- One half of a toy robot's searchlight housing, on the side toward the head. The other half meets it on the plane x = 0.
- Datum: the middle of the lamp's front; x toward the head, y back along the beam, z up, in mm.
- Bezel: 34 across, with a rim 35.4 across from y = 5.1 to 6.6, trapped between the halves.
- Lamp board: a disc 26 across and 1.6 thick, its front at y = 18.
- Mounting tongue: 3 thick at its front, drafted to 2.9 and 2.75 at its two screws, centred on x = 0, below the axis. Two 2.6 x 10 tapping screws come through the other half and the tongue at (y, z) = (31.5, -10.5) and (38.5, -9.5).
- A 2.3 x 7 screw closes the top at (41, 6), through a tube of the other half that reaches to x = 1.
- The mount's cradle is 37.7 across, from about y = 27 back.
- A 3 mm cord leaves toward the head at (33, 7), with a 5.4 mm crimped stop inside.
- The head's ear cap stands beside the barrel's front, centred on (y, z) = (-1.2, -4.8). Its raised ring, 12 across, comes out to x = 18.5.
- Handled by children; indoors. 100,000 a year.

This half must trap the optics, take three screw threads and let the cord out. I mould it in blue ABS, which takes tapping screws well and needs no paint. Its pull is square to the joint, so bosses and cord hole all lie along it and no slide is needed.

The wall is 1.7 mm over most of the length. At the front a groove closes round the bezel's rim. Further back, a short block on the wall has a slot for the edge of the lamp board, so the board needs no screws.

The two lower bosses, 5.2 mm across, start 1.5 mm from the joint: half the tongue's thickness at its front. The tongue's draft leaves 0.1 and 0.25 mm free at the screws. They pull that shut by bending the wall a little, and then clamp the tongue between the halves. The top boss ends on the joint plane, where the other half's tube reaches 1 mm over it and lines the halves up.

The cord hole is 3.2 mm, too small for the crimped stop, so a tug ends at the wall and not at the solder. Raised straps and a sight on top are styling.

One thing must change before this is made, and it lies in the mount. Where the mount holds the lamp now, the swell at the barrel's front runs 0.05 mm into the ring of the ear cap, before any tolerance. Cutting the swell back far enough would take about a third off the lip that holds the bezel in. So I ask the mount's designer to hold the lamp 0.5 mm farther from the head, cradle and tongue together, which leaves a gap of 0.45 mm. This half needs no change for that.

Left solid, the sight would be 4.5 mm thick and the board's block nearly 4 mm. On a 1.7 mm wall both would sink, and unpainted ABS shows it. So the sight is cored from the joint and the bore, 2.8 mm deep, which leaves a 1.7 mm skin. The block's slot goes down to the wall, except for a 1 mm web at each end that the board's edge rests on. The lips beside the slot are 1 mm thick where they meet the wall, about 60% of its thickness, which keeps the sink there slight.

CAD program (build123d, mm):

```python
"""Inner barrel."""

import functools
import math
from build123d import *

def tan(degrees):
    return math.tan(math.radians(degrees))


def rect(u0, u1, v0, v1):
    return [(u0, v0), (u1, v0), (u1, v1), (u0, v1)]


WALL = 2.0  # with 0.5 more, what a pilot hole stops short of the level given as its wall; the barrel's own wall is 1.7
DRAFT = 0.75  # bosses, ribs and cut edges
SPIGOT = 1.0  # a screw boss enters its mate so far
SEAT = 1.6  # plastic under a screw's head
SCREW = dict(d=2.6, length=8, head=4.9, high=2.15, pilot=2.1, clear=2.8, boss=5.2, well=5.4, tube=8.0)  # pan-head tapping screw 2.6; the length is not used here, and the lamp's two are 10 long
SMALL_SCREW = dict(d=2.3, length=7, head=4.4, high=1.9, pilot=1.85, clear=2.5, boss=4.6, well=4.9, tube=7.4)  # pan-head tapping screw 2.3 x 7
BOARD_T = 1.6
CORD_D = 3
BARREL = [(17.2, 3.5), (18.6, 3.9), (19.1, 6), (19.1, 9), (18, 10), (18, 24), (18.7, 25), (18.7, 28), (18, 29), (18, 38), (17.2, 39), (17.2, 43), (14.5, 47), (8, 48.5), (1.5, 49), (0, 49)]  # radius, y
BEZEL_D = 34
LAMP_BOARD_Y, LAMP_BOARD_D = 18, 26
LAMP_SCREWS = [(31.5, -10.5), (38.5, -9.5)]  # y, z: through the tongue of the mount
LAMP_TOP_SCREW = (41, 6)
LAMP_CORD = (33, 7)
TONGUE_T = 3


def spot(axis, at, level):
    """The point at that level along the axis; "at" holds the other two coordinates, in the order x, y, z."""
    k = "xyz".index(axis)
    return Vector(*at[:k], level, *at[k:])


def box(x0, x1, y0, y1, z0, z1):
    return Solid.make_box(abs(x1 - x0), abs(y1 - y0), abs(z1 - z0), Plane((min(x0, x1), min(y0, y1), min(z0, z1))))


def rod(axis, at, d, start, end, draft=0.0):
    """A round boss or hole: d across at its start, growing by the draft toward its end."""
    place = Plane(spot(axis, at, start), z_dir=spot(axis, (0, 0), end - start))
    if not draft:
        return Solid.make_cylinder(d / 2, abs(end - start), place)
    return Solid.make_cone(d / 2, d / 2 + abs(end - start) * tan(draft), abs(end - start), place)


def grown(points, by):
    """The polygon with every side moved outward."""
    turn = math.copysign(1, sum(a[0] * b[1] - b[0] * a[1] for a, b in zip(points, [*points[1:], points[0]])))
    out = []
    for a, p, b in zip([points[-1], *points], points, [*points[1:], points[0]]):
        m, n = (Vector(q[1] - o[1], o[0] - q[0]).normalized() * turn for o, q in ((a, p), (p, b)))
        step = (m + n) * (by / (1 + m.dot(n)))
        out.append((p[0] + step.X, p[1] + step.Y))
    return out


def ring(axis, points, level, radius=0.0):
    """A closed outline at that level, its corners rounded over the given length."""
    corners = [spot(axis, p, level) for p in points]
    if not radius:
        return Wire.make_polygon(corners)
    bends = [[p + (q - p) * min(radius / (q - p).length, 0.45) for q in (a, b)] for a, p, b in zip([corners[-1], *corners], corners, [*corners[1:], corners[0]])]
    return Wire([edge for p, (a, b), (c, _) in zip(corners, bends, [*bends[1:], bends[0]]) for edge in (Edge.make_bezier(a, p, b), Edge.make_line(b, c))])


def stack(axis, points, steps, radius=0.0):
    """A solid through copies of one outline; steps: (level, how far the outline has grown there)."""
    return Solid.make_loft([ring(axis, grown(points, by), level, radius) for level, by in steps], ruled=True)


def slab(axis, points, start, end, draft=DRAFT, radius=0.0):
    """A rib, pad or window: the outline at its start, growing by the draft toward its end."""
    return stack(axis, points, [(start, 0), (end, abs(end - start) * tan(draft))], radius)


def turned(axis, at, profile):
    """A solid of revolution from (radius, level) points."""
    face = Face(Wire.make_polygon([spot(axis, (at[0] + r, at[1]), level) for r, level in profile]))
    return Solid.revolve(face, 360, Axis(spot(axis, at, 0), spot(axis, (0, 0), 1)))


def nut_boss(axis, at, joint, wall, screw=SCREW):
    """The boss that a screw cuts its thread in, from its free end to the wall."""
    return rod(axis, at, screw["boss"], joint, wall + math.copysign(6, wall - joint), DRAFT)


def pilot(axis, at, joint, wall, screw=SCREW):
    """Its pilot hole, cored down to the wall, with a lead-in."""
    way, r = math.copysign(1, wall - joint), screw["pilot"] / 2
    deep = min(abs(wall - joint) - WALL - 0.5, 9 * screw["pilot"])
    return turned(axis, at, [(0, joint), (r + 0.35, joint), (r + 0.03, joint + way * 0.4), (r + 0.03 - deep * tan(0.55), joint + way * deep), (0, joint + way * deep)])


def head_tube(axis, at, joint, wall, screw=SCREW):
    """The tube that a screw's head sinks into; it reaches over the end of the nut boss."""
    way = math.copysign(1, wall - joint)
    return rod(axis, at, screw["tube"], joint - way * SPIGOT, wall + way * 6, DRAFT)


def head_well(axis, at, joint, wall, screw=SCREW):
    way, socket, clear, well = math.copysign(1, wall - joint), screw["boss"] / 2 + 0.1, screw["clear"] / 2, screw["well"] / 2
    mouth, seat, out = joint - way * (SPIGOT + 0.1), joint + way * SEAT, wall + way * 8
    return turned(axis, at, [(0, mouth), (socket + 0.2, mouth), (socket, joint), (clear, joint), (clear, seat), (well, seat), (well + abs(out - seat) * tan(DRAFT), out), (0, out)])


def cut(*tools):
    add(list(tools), mode=Mode.SUBTRACT)


@functools.cache
def barrel_half(heads):
    """Drawn on the +x side; the outer half takes the screws' heads."""
    lip = BEZEL_D / 2 + 0.1
    bore = [(0, 3), (lip, 3), (lip, 4.9), (lip + 0.8, 5), (lip + 0.8, 6.7), (16.3, 6.9), (16.3, 38), (15.4, 42.3), (13.4, 45.4), (8, 46.8), (1.5, 47.3), (0, 47.3)]
    limit = turned("y", (0, 0), [(0, 7), (17, 7), (17, 38), (16.2, 42.6), (14, 46.2), (2, 48), (0, 48)])
    face = TONGUE_T / 2
    wall = lambda at: math.sqrt(17.6 ** 2 - at[1] ** 2)
    sight = [(13, 11.6), (21, 20.4), (30, 20.4), (31, 23.4), (37, 23.4), (38.6, 11.6)]  # y, z: its foot lies in the bore, so that its core opens there
    with BuildPart() as half:
        add(turned("y", (0, 0), [(0, BARREL[0][1]), *BARREL]))
        add([slab("x", sight, 0, 4.5, -6), *(rod("y", (0, 0), 38, 8, 26) & slab("x", rect(10.4, 23.6, way * 10.5, way * 14), 0, 20, -DRAFT) for way in (1, -1))])  # sight and straps
        if heads:
            add(stack("x", rect(12, 34, -5.5, 5.5), [(16.4, 0.5), (19.4, 0), (20, -1)], 1.5))
        cut(turned("y", (0, 0), bore), box(-30, 0, -5, 60, -30, 30), slab("x", rect(LAMP_SCREWS[0][0] - 7, LAMP_SCREWS[1][0] + 6, -25, -12), -1, face + 0.1, 0))
        cut(slab("x", grown(sight, -1.6), -1, 2.8, -6))  # cores the sight; with the draft, a skin of 1.7 is left
        slot = slab("x", rect(LAMP_BOARD_Y - 0.15, LAMP_BOARD_Y + BOARD_T + 0.15, -7, 7), 10, 20, -DRAFT) & (rod("y", (0, 0), LAMP_BOARD_D + 0.2, 10, 30) + slab("x", rect(12, 26, -4.1, 4.1), 10, 20, -DRAFT))  # down to the wall, but for a web at each end
        add((slab("x", rect(LAMP_BOARD_Y - 1, LAMP_BOARD_Y + BOARD_T + 1, -5, 5), 10, 20) & limit) - rod("y", (0, 0), LAMP_BOARD_D - 3, 10, 30) - slot)  # holds the board's edge
        add([rod("x", at, SCREW["tube"] if heads else SCREW["boss"], face, 20, DRAFT) & limit for at in LAMP_SCREWS])
        cut(*(rod("x", at, SCREW["clear"], 0, 5) + rod("x", at, SCREW["well"], face + 1.2, 22, DRAFT) if heads else pilot("x", at, face, wall(at)) for at in LAMP_SCREWS))
        add((head_tube if heads else nut_boss)("x", LAMP_TOP_SCREW, 0, 15, SMALL_SCREW) & limit)
        cut((head_well if heads else pilot)("x", LAMP_TOP_SCREW, 0, 15, SMALL_SCREW))
        if not heads:
            cut(rod("x", LAMP_CORD, CORD_D + 0.2, 10, 22))
    return half.part


result = barrel_half(False)
```
